This part closes the top and sides of a motor controller inside a carrier's hull, keeps loose leads off the board and gives the radio receiver a flat place to sit. Datum: the middle of the controller's underside, x across, y along.

- Mounting tabs: outer faces 93 mm apart, M3 threads at y = ±56 mm, height 13 mm.
- Board: 84 x 180 mm, upper face at 9.6 mm. It may stick out at both ends.
- Screw terminals start 76.7 mm from the middle at each end and must stay reachable.
- Plugs leave toward +x. They lie between y = -43 and 29 mm and are up to 20.6 mm high, except one at y = -36 mm, 13.5 mm wide and 25.4 mm high.
- The receiver measures 33 x 47 mm.
- 100 a year; removable with one hand tool.

A folded box does this at 100 a year without tooling. I cut it from 1 mm DC01 sheet and fold the short end skirts first, then the sides. The corners stay open, so nothing needs welding.

It is 95 mm wide, which gives the 93 mm inside that fits the tabs, and 42 mm high. Four 3.4 mm holes take the M3 screws. At 150 mm long, it ends 1.7 mm before the terminals, which stay outside and can be wired with the cover on.

The end skirts stop at 12 mm, so the board passes 2.4 mm beneath them. The side skirts reach down to 3 mm. On the plug side one window, 86 mm long and reaching up to 21 mm, clears the lower plugs. A 17 mm wide notch rises to 26 mm for the tall one. Both are open at the bottom, so the cover lifts off over connected plugs. The plain top holds the receiver, and the sheet is painted.

CAD program (CadQuery, mm):

```python
"""Driver cover. Four skirts folded down from its top; the corners stay open."""

import cadquery as cq

CLEARANCE = {3: 3.4, 4: 4.5, 5: 5.5, 6: 6.6, 8: 9, 10: 11}
TAB_YS = (-56, 56)
TAB_HOLE_Z = 13
LID_T, LID_W, LID_L, LID_H, SKIRT_LOW, END_SKIRT_LOW = 1, 95, 150, 42, 3, 12
DUMP_Y = -36
WINDOWS = [(0, 86, 21), (DUMP_Y, 17, 26)]  # middle, length and top
ON_BASE = (True, True, False)


def folded(width, length, low, thickness, radius, axis):
    """A sheet bent down at both sides, with its bends along axis."""
    return (
        cq.Workplane("XY", origin=(0, 0, low))
        .box(width, length, LID_H - low, centered=ON_BASE)
        .edges(f">Z and |{axis}")
        .fillet(radius + thickness)
        .faces(f"<Z or |{axis}")
        .shell(-thickness)
    )


half_w, corner = LID_W / 2, 2 * LID_T
cover = folded(LID_W, LID_L - 2 * corner, SKIRT_LOW, LID_T, LID_T, "Y").union(
    folded(LID_W - 2 * corner, LID_L, END_SKIRT_LOW, LID_T, LID_T, "X")
)
for middle, length, top in WINDOWS:
    cover = cover.cut(
        cq.Workplane("XY", origin=(half_w, middle, 0)).box(4 * LID_T, length, top, centered=ON_BASE)
    )
cover = cover.cut(
    cq.Workplane("YZ")
    .pushPoints([(y, TAB_HOLE_Z) for y in TAB_YS])
    .circle(CLEARANCE[3] / 2)
    .extrude(LID_W, both=True)
)

result = cover
```
